- Carries a robot's elbow on its shoulder, from one side only, and hides the harness between the two.
- Datum: shoulder axis, and the common mounting plane of two output discs. The elbow axis is parallel, 265 mm away.
- Each disc: Ø94, with a Ø60 spigot 3 mm high. Six M4 threads on Ø82, at 36° pitch, fill the half that faces away from the other joint. A 5 mm dowel stands 41 mm from the axis, toward the other joint.
- From each disc's centre a cable guide, Ø38, stands 8.5 mm out of the plane, screw heads included, and a harness 15 mm thick leaves it and turns along the arm.
- Two clips hold the harness, 60 and 205 mm from the shoulder axis. Each takes two M3 screws, 20 mm apart along the arm, and stands 24 mm high with harness and tie.
- Covers of the fixed drums end 0.8 mm behind the mounting plane.
- Moment at the shoulder: 45 N m from weight, 113 N m peak.
- Every gram is lifted by the shoulder motor.
- 120 a year.

Two hubs and a trough between them answer this brief. The bar is 65 mm wide, with an open channel 42 mm wide and 26 mm deep for the harness, to be closed by a flat cover. An open channel also means that the sand mould needs no core.

I cast it in A356, brought to T6; at 120 a year a simple pattern is paid for quickly. Walls taper by 1°, those of the channel by 2°.

In bending, strength is ample: the section has about 19 700 mm³ against bending, so the peak gives 113 000 / 19 700 = 5.7 MPa. The 11.5 mm side walls serve stiffness and hold the cover's M3 threads.

Each hub has a Ø60 bore for the spigot, a Ø39 hole for the cable guide and a reamed dowel hole. The M4 screws sit in 8 mm wells, with 22 mm of metal under their heads. Nothing reaches behind the mounting plane, where the fixed covers pass.

The part in FreeCAD (millimetres):

```python
"""Upper arm. The shoulder's axis is x, z runs to the elbow, and the discs' mounting plane is x = 68."""

import math
import FreeCAD as App
import Part
from FreeCAD import Vector

UPPER_ARM = 265
DRAFT = 1  # degrees on castings
SLOPE = math.tan(math.radians(DRAFT))
CAST_FILLET = 3
LEAD = 0.5
PITCH = {3: 0.5}
CLEAR = {4: 4.5}
POINT = math.tan(math.radians(31))  # a drill's point over its radius
DOWEL = 5
REAMED = 0.02
LARGE_HUB = 30
DISC_FACE = 27
DISC_SPIGOT = 60
HUB_PCD = 82
HUB_ANGLES = (-90, -54, -18, 18, 54, 90)  # hub screws, from the arm's end
SHOULDER_R = 52
ELBOW_R = 50
ARM_IN = 68
ARM_BACK = 73
ARM_KNEE = 95
ARM_OUT = 108
ARM_HALF = 32.5
ARM_FLOOR, ARM_ROOM_HALF, ARM_HOLE_D, HUB_SCREW_X = 82, 21, 39, 90
CLIP_Z = (60, 205)
CLIP_SCREWS = 10
ARM_SCREW_HALF = 26.5
ARM_SCREW_ROWS = 6
X = Vector(1, 0, 0)


def polar(r, angle, centre=(0, 0)):
    return centre[0] + r * math.cos(math.radians(angle)), centre[1] + r * math.sin(math.radians(angle))


def turned(profile, centre):
    """A closed outline (r, x), turned about the line along x through centre (y, z)."""
    y, z = centre
    points = [Vector(x, y + r, z) for r, x in profile]
    face = Part.Face(Part.makePolygon(points + points[:1]))
    return face.revolve(Vector(0, y, z), X, 360)


def drilled(points, d, start, end):
    """Plain holes along x, from start to end."""
    return [Part.makeCylinder(d / 2, end - start, Vector(start, y, z), X) for y, z in points]


def tapped(points, d, top, depth):
    """Blind tapped holes that go down along -x from top."""
    r = (d - PITCH[d]) / 2
    tip = depth + 2 * PITCH[d]
    profile = [(0, top + 0.3), (d / 2, top + 0.3), (d / 2, top - depth), (r, top - depth),
               (r, top - tip), (0, top - tip - r * POINT)]
    return [turned(profile, p) for p in points]


def lead_of(step):
    return min(LEAD, step / 4)


def stepped_bore(centre, steps):
    """A stepped bore from the mounting plane, (diameter, depth) from the widest on, each step with its lead-in."""
    points, top = [(0, ARM_IN)], 0
    for d, depth in steps:
        lead = lead_of(depth - top)
        points += [(d / 2 + lead, ARM_IN + top), (d / 2, ARM_IN + top + lead), (d / 2, ARM_IN + depth)]
        top = depth
    return turned(points + [(0, ARM_IN + top)], centre)


def arm_outline(half, x):
    a, b = Vector(x, half, 0), Vector(x, -half, 0)
    c, d = Vector(x, -half, UPPER_ARM), Vector(x, half, UPPER_ARM)
    return Part.Wire([Part.Arc(a, Vector(x, 0, -half), b).toShape(),
                      Part.LineSegment(b, c).toShape(),
                      Part.Arc(c, Vector(x, 0, UPPER_ARM + half), d).toShape(),
                      Part.LineSegment(d, a).toShape()])


def cast_upper_arm():
    """It is drawn from the sand along x, and parts at the back of its bar."""
    bar = Part.makeLoft([arm_outline(ARM_HALF + (ARM_OUT - ARM_BACK) * SLOPE, ARM_BACK),
                         arm_outline(ARM_HALF, ARM_OUT)], True, True)
    cast = bar
    for z, r in ((0, SHOULDER_R), (UPPER_ARM, ELBOW_R)):
        hub = [(0, ARM_IN), (r - (ARM_BACK - ARM_IN) * SLOPE, ARM_IN), (r, ARM_BACK),
               (r - (ARM_KNEE - ARM_BACK) * SLOPE, ARM_KNEE), (ARM_HALF - 1, ARM_OUT - 0.5), (0, ARM_OUT - 0.5)]
        cast = cast.fuse(turned(hub, (0, z))).removeSplitter()
    floor_half = ARM_ROOM_HALF - (ARM_OUT - ARM_FLOOR) * math.tan(math.radians(2 * DRAFT))
    channel = Part.makeLoft([arm_outline(ARM_ROOM_HALF, ARM_OUT), arm_outline(floor_half, ARM_FLOOR)], True, True)
    floor_edges = [e for e in channel.Edges if e.CenterOfMass.x < ARM_FLOOR + 0.01]
    channel = channel.makeFillet(CAST_FILLET, floor_edges)
    return cast.cut(channel)


HUB_SCREWS = [polar(HUB_PCD / 2, end + a, (0, z)) for z, end in ((0, -90), (UPPER_ARM, 90)) for a in HUB_ANGLES]
ARM_SCREWS = [(y, k * UPPER_ARM / (ARM_SCREW_ROWS - 1)) for k in range(ARM_SCREW_ROWS) for y in (-ARM_SCREW_HALF, ARM_SCREW_HALF)]
ARM_SEATS = [stepped_bore((0, z), [(DISC_SPIGOT, LARGE_HUB - DISC_FACE + 0.5), (ARM_HOLE_D, ARM_FLOOR - ARM_IN + 1)]) for z in (0, UPPER_ARM)]
ARM_HOLES = [drilled(HUB_SCREWS, 8, HUB_SCREW_X, ARM_OUT + 0.3),
             drilled(HUB_SCREWS, CLEAR[4], ARM_IN - 0.3, HUB_SCREW_X + 0.3),
             tapped(ARM_SCREWS, 3, ARM_OUT, 8),
             tapped([(0, z + side * CLIP_SCREWS) for z in CLIP_Z for side in (-1, 1)], 3, ARM_FLOOR, 6),
             drilled([(0, HUB_PCD / 2), (0, UPPER_ARM - HUB_PCD / 2)], DOWEL + REAMED, ARM_IN - 0.3, ARM_FLOOR + 0.1)]

part = cast_upper_arm()
for seat in ARM_SEATS:
    part = part.cut(seat)
for holes in ARM_HOLES:
    part = part.cut(holes)

result = part.removeSplitter()
Part.show(result)
```
